- Closes the left side of a robot's forearm, where two small motors carry circuit boards on their backs.
- Datum: elbow centre; x along the forearm, y left, z up, in mm.
- The casting's rim lies at y 35, from a step at x 112 to x 278. It is 99 high at the step and 104 from x 174 on.
- The forearm's skin is an oval that would end at y 62 by the step and at y 65 from x 174 on. Its front face leans back 0.4 mm for each mm of y.
- M4 threads in the rim at x 123, z ±44; x 184, z ±45; x 262, z ±45.
- Boards reach y 20, between x 180 and 272. Their leads reach y 47 as far as x 245, and y 42 from there to x 269; by the front screws they reach z ±35.
- The wrist swings in front, so nothing may stand out past the front face.
- Handled and bumped daily; removed for board changes. 1,500 a year.

The forearm's oval already leaves the depth I need, so the cover simply carries that skin on. Its crown at y 65 with a 2.5 mm wall puts the inside at 62.5 in the middle. The leads keep more than 10 mm under the crown, but only about 3 mm from the front wall and from the bosses of the front screws. They must be tucked in over the boards before the cover goes back on, so that none is pinched.

It is injection moulded in PC-ABS V0, which stands bumps and resists flame next to the boards. The front is closed by a wall that follows the leaning face, so the wrist's room stays free. Where this wall meets the skin, a sharp edge outside would press into the hands that take hold there, and in a sharp corner inside a bump could start a crack, so both are rounded by 1 mm. At the rim the casting's own sharp corner then stands out by about 0.4 mm; I ask its designer to round that front edge by 1 mm too. The rear end is open and butts against the casting's step. There I leave a seam of 0.75 mm at the rim that narrows to about 0.5 at the crown, since a moulding of this length cannot be held to a tight butt joint.

Six notches, 9.5 mm wide with 3 mm floors, take short M4 screws at the rim and open above and below the forearm. The holes are 4.8 mm, for easy refitting.

The part in build123d (millimetres):

```python
"""Motor cover."""

import math
from collections import namedtuple
from functools import cache
from build123d import *

DRAFT = 1.5
ROUND = 0.552
FORE_X = 102
FORE_ROWS = [
    (FORE_X, 0, 59, 59, 62, ROUND, 0.57), (122, 0, 58.5, 63, 63, 0.6, 0.6), (148, 0, 58, 79, 64, 0.76, 0.66),
    (174, 0, 57, 96, 65, 0.92, 0.7), (196, 0, 57, 103, 65, 0.99, 0.7), (215, 0, 57, 104, 65, 1, 0.7)]
FORE_FRONT, FORE_SLANT = 292, 0.4
Cover = namedtuple("Cover", "rim way wall m screws end")
FORE_STEP = 112
SEAM = 0.3
NOTCH_FLOOR = 3
MOTOR_COVER = Cover(35, 1, 2.5, 4, [(x, s * z, s * 90) for x, z in ((123, 44), (184, 45), (262, 45)) for s in (1, -1)], ((FORE_STEP, 0, 0), (1, 0, 0)))
COARSE = {3: 3.6, 4: 4.8}
FRONT_ROUND = 1  # where the front wall meets the skin, outside and inside


def slope(degrees):
    return math.tan(math.radians(degrees))


def polar(r, degrees, about=(0, 0)):
    return about[0] + r * math.cos(math.radians(degrees)), about[1] + r * math.sin(math.radians(degrees))


def side(y):
    """The plane across a link at y: its x and y are the link's X and Z, and its normal points to the right."""
    return Plane.XZ.offset(-y)


def plan(circles, inset=0):
    """The face inside a chain of circles and their common tangents, counter-clockwise."""
    circles = [(Vector(x, y), r - inset) for x, y, r in circles]
    runs = []
    for (a, ra), (b, rb) in zip(circles, circles[1:] + circles[:1]):
        out = (b - a).normalized().rotate(Axis.Z, -math.degrees(math.acos((ra - rb) / (b - a).length)))
        runs.append((a + out * ra, b + out * rb))
    edges = []
    for (p, q), (s, _) in zip(runs, runs[1:] + runs[:1]):
        edges += [Edge.make_line(p, q), Edge.make_tangent_arc(q, q - p, s)]
    return Face(Wire(edges))


def quarter(centre, u, v, full, draft=0):
    lean = u.normalized() * (slope(draft) * full * v.length)
    return Edge.make_bezier(centre + u, centre + u + v * full - lean, centre + v + u * full, centre + v)


def oval(centre, u, right, left, fullness, draft=0, half=False):
    """A link's section: u to both sides of the centre, and right and left across. half: only the side toward u."""
    edges = [quarter(centre, *pair, full, draft) for pair, full in zip(((u, right), (u, left), (-u, right), (-u, left)), fullness)]
    return Face(Wire(edges[:2] + [Edge.make_line(centre + right, centre + left)] if half else edges))


def tube_section(row, inset, half=False):
    x, rise, high, right, left, *full = row
    across = Vector(rise, 1, 0)
    return oval(Vector(x, 0, 0), Vector(0, 0, high - inset), across * (inset - right), across * (left - inset), full * 2, half=half)


def rod(plane, d, start, end, at=(0, 0), draft=0):
    """A round feature on a plane, from start to end along its normal; d holds at the start, and narrows by the draft."""
    place = Plane(plane.from_local_coords((*at, start)), x_dir=plane.x_dir, z_dir=plane.z_dir * (1 if end > start else -1))
    length = abs(end - start)
    return Solid.make_cone(d / 2, d / 2 - length * slope(draft), length, place) if draft else Solid.make_cylinder(d / 2, length, place)


def prism(plane, circles, start, end, draft=0):
    """A plan raised from start to end along a plane's normal; it narrows by the draft."""
    low = plane.offset(start) * plan(circles)
    if draft:
        return Solid.make_loft([low.outer_wire(), (plane.offset(end) * plan(circles, abs(end - start) * slope(draft))).outer_wire()], ruled=True)
    return Solid.extrude(low, plane.z_dir * (end - start))


def post(d, y0, y1, at=(0, 0), draft=0):
    """A round feature across a link, at x, z."""
    return rod(side(0), d, -y0, -y1, at, draft)


def lug(d, y0, y1, at, toward, length, draft=0):
    """A post that runs on sideways, into a wall or out of it."""
    return prism(side(0), [(*at, d / 2), (*polar(length, toward, at), d / 2)], -y0, -y1, draft)


Y = Vector(0, 1, 0)


def front_section(inset, angle):
    """A section that leans with the front face; from 0 to 90 degrees it follows the round from the skin to that face."""
    back, drawn = (FRONT_ROUND * (1 - f(math.radians(angle))) for f in (math.sin, math.cos))
    return tube_section((FORE_FRONT - (inset + back) * 1.1, -FORE_SLANT, *FORE_ROWS[-1][2:]), inset + drawn)


@cache
def fore_form(inset=0):
    """The forearm as far as its front face; the cheek beside the wrist is left out."""
    with BuildPart() as form:
        loft([tube_section(row, inset) for row in FORE_ROWS])
        loft([tube_section(FORE_ROWS[-1], inset), front_section(inset, 0)], ruled=True)
        loft([front_section(inset, angle) for angle in range(0, 91, 15)])
    return form.part


def cover_end(cover):
    at, way = map(Vector, cover.end)
    return Plane(at + way * 2.5 * SEAM + Y * cover.rim, z_dir=way + Y * cover.way * slope(0.6))


def notches(cover, wall=0):
    """The recess of each screw, open to the outside; with a wall, the boss round it."""
    floor = cover.rim + cover.way * (-1 if wall else NOTCH_FLOOR)
    return [lug(2 * cover.m + 1.5 + 2 * wall, floor, cover.rim + cover.way * 50, (x, z), toward, 20, -DRAFT) for x, z, toward in cover.screws]


def cover_holes(cover):
    return [post(COARSE[cover.m], cover.rim, cover.rim + cover.way * NOTCH_FLOOR, at[:2]) for at in cover.screws]


def cover_outside(form, cover):
    with BuildPart() as outside:
        add(form())
        split(bisect_by=side(cover.rim), keep=Keep.BOTTOM if cover.way > 0 else Keep.TOP)
        if cover.end:
            split(bisect_by=cover_end(cover))
        add(notches(cover), mode=Mode.SUBTRACT)
    return outside.part


def cover_inside(form, cover):
    with BuildPart() as inside:
        add(form(cover.wall))
        split(bisect_by=side(cover.rim - cover.way * 0.5), keep=Keep.BOTTOM if cover.way > 0 else Keep.TOP)
        add(notches(cover, 2), mode=Mode.SUBTRACT)
    return inside.part


form = fore_form
cover = MOTOR_COVER

with BuildPart() as shell:
    add(cover_outside(form, cover))
    add(cover_inside(form, cover), mode=Mode.SUBTRACT)
    add(cover_holes(cover), mode=Mode.SUBTRACT)

result = shell.part
```
